- Holds a robot's front sensors level although the panel it sits on leans back 36° from upright.
- Panel opening 171 x 39 mm; M3 threads on its long centreline, 90.5 mm either side of the middle.
- Two ultrasonic modules: board 45 x 20, transducers 16 mm across, 12 long, 26 apart; board holes at (20.5, -8.25) and (-20.5, 8.25) from the middle. They look straight ahead.
- One infrared receiver with a 7 mm round eye, between them.
- Two antenna sockets stand upright: 1/4-36 thread, 10 mm long, of which nut and elbow need the upper 8.
- Everything is wired from behind, through the opening.
- 200 a year, no money for a mould. Dry rooms, occasional knocks.

A level front and roof on a leaning flange, with bosses inside, would take several pieces in sheet. Without a mould, printing in nylon powder gives it in one, needs no supports, and PA12 takes knocks. It is dyed black.

The flange is 191 x 46 x 3 mm and laps the opening all round, with a countersunk M3 hole at each end. From it grows a pod 155 mm wide with an upright front and a flat roof; a 2 mm blend stiffens the joint.

Front and roof are 2 mm thick. The roof has to be that thin, since the sockets can spare only 2 mm of thread. Its antenna holes are 6.7 mm.

The transducer holes are 16.6 mm, 0.3 clear all round. Bosses reach 12 mm behind the front, the length of a transducer, so the boards rest on them with the transducers flush outside. Pilot holes of 1.3 mm take small tapping screws from behind.

CAD program (CadQuery, mm):

```python
"""Sensor housing. Holds the range finders level on the sloping face; the antennas stand on its roof.

Drawn in its place on the robot: x = 0 is the robot's middle, y runs ahead from midway between the axles, z up from the ground.
The middle of the panel opening, on the panel's outer face, is at (0, 162.8, 149), the origin of SLOPE_PLANE.
"""

from math import cos, radians, sin, tan
import cadquery as cq

DECK_Z = 172
END_Y = 179.5
KNEE_Z = 126
SLOPE = 36
BROW_Y = END_Y - (DECK_Z - KNEE_Z) * tan(radians(SLOPE))
COUNTERSINK = 6.3
CLEAR = {2.5: 2.9, 3: 3.4, 4: 4.5, 5: 5.5, 6: 6.6}
FASCIA_L, FASCIA_W, FASCIA_T, FASCIA_R, FASCIA_SCREW_X = 191, 46, 3, 7, 90.5
POD_W, POD_FRONT, POD_TOP, POD_WALL, POD_BLEND = 155, 175.5, 163, 2, 2
SONAR_X, SONAR_Z, SONAR_PITCH, SONAR_D, SONAR_L, EYE_D = 52.3, 150.7, 26, 16, 12, 7  # HC-SR04
SONAR_PCB = (45, 20, 1.6)
SONAR_SCREWS = [(20.5, -8.25), (-20.5, 8.25)]
ANTENNA_X = 23.3
ANTENNA_Y = 166
SIDES = (-1, 1)


def polar(r, angle):
    return r * cos(radians(angle)), r * sin(radians(angle))


SLOPE_PLANE = cq.Plane((0, (END_Y + BROW_Y) / 2, (KNEE_Z + DECK_Z) / 2), (-1, 0, 0), (0, *polar(1, SLOPE)))


def fascia_blank():
    return (
        cq.Workplane()
        .box(FASCIA_L, FASCIA_W, FASCIA_T, centered=(True, True, False))
        .edges("|Z")
        .fillet(FASCIA_R)
        .faces(">Z")
        .edges()
        .fillet(1)
        .faces(">Z")
        .workplane(origin=(0, 0, FASCIA_T))
        .pushPoints([(s * FASCIA_SCREW_X, 0) for s in SIDES])
        .cskHole(CLEAR[3], COUNTERSINK, 90)
    )


def height(shape):
    """Height of a shape's centre above the panel's outer face."""
    return SLOPE_PLANE.toLocalCoords(shape.Center()).z


slope = tan(radians(SLOPE))
back_y, low_z = BROW_Y + (DECK_Z - POD_TOP) * slope, KNEE_Z + (END_Y - POD_FRONT) / slope
room_h = SONAR_PCB[1] + 0.6
housing = (
    cq.Workplane("YZ")
    .polyline([(POD_FRONT, low_z + 1), (POD_FRONT, POD_TOP), (back_y + slope, POD_TOP)])
    .close()
    .extrude(POD_W / 2, both=True)
    .edges()
    .filter(lambda e: height(e) > FASCIA_T)
    .fillet(1)
    .union(fascia_blank().val().moved(cq.Location(SLOPE_PLANE)))
)
land = housing.faces("%PLANE").filter(lambda f: abs(height(f) - FASCIA_T) < 0.01).val()
outline = max(land.innerWires(), key=lambda wire: wire.Length())
housing = housing.newObject(outline.Edges()).fillet(POD_BLEND)

front = cq.Workplane(cq.Plane((0, POD_FRONT, SONAR_Z), (-1, 0, 0), (0, 1, 0)))
sonar_eyes = [(s * SONAR_X + k * SONAR_PITCH / 2, 0) for s in SIDES for k in SIDES]
sonar_screws = [(s * SONAR_X + x, y) for s in SIDES for x, y in SONAR_SCREWS]

room = front.workplane(offset=-POD_WALL).rect(POD_W - 2 * POD_WALL, room_h).extrude(-40)
# bosses for the range finders
bosses = (
    front.workplane(offset=-POD_WALL)
    .pushPoints(sonar_screws)
    .rect(6.4, 6)
    .moveTo(0, 0)
    .circle(EYE_D / 2 + 2)
    .extrude(POD_WALL - SONAR_L)
)
eyes = (
    front.pushPoints(sonar_eyes)
    .circle(SONAR_D / 2 + 0.3)
    .moveTo(0, 0)
    .circle(EYE_D / 2 + 0.1)
    .extrude(-SONAR_L)
)
screw_holes = front.workplane(offset=-SONAR_L).pushPoints(sonar_screws).circle(0.65).extrude(7)
antenna_holes = (
    cq.Workplane(origin=(0, ANTENNA_Y, POD_TOP))
    .pushPoints([(s * ANTENNA_X, 0) for s in SIDES])
    .circle(3.35)
    .extrude(-(POD_WALL + 1))
)

result = housing.cut(room).union(bosses).cut(eyes).cut(screw_holes).cut(antenna_holes)
```
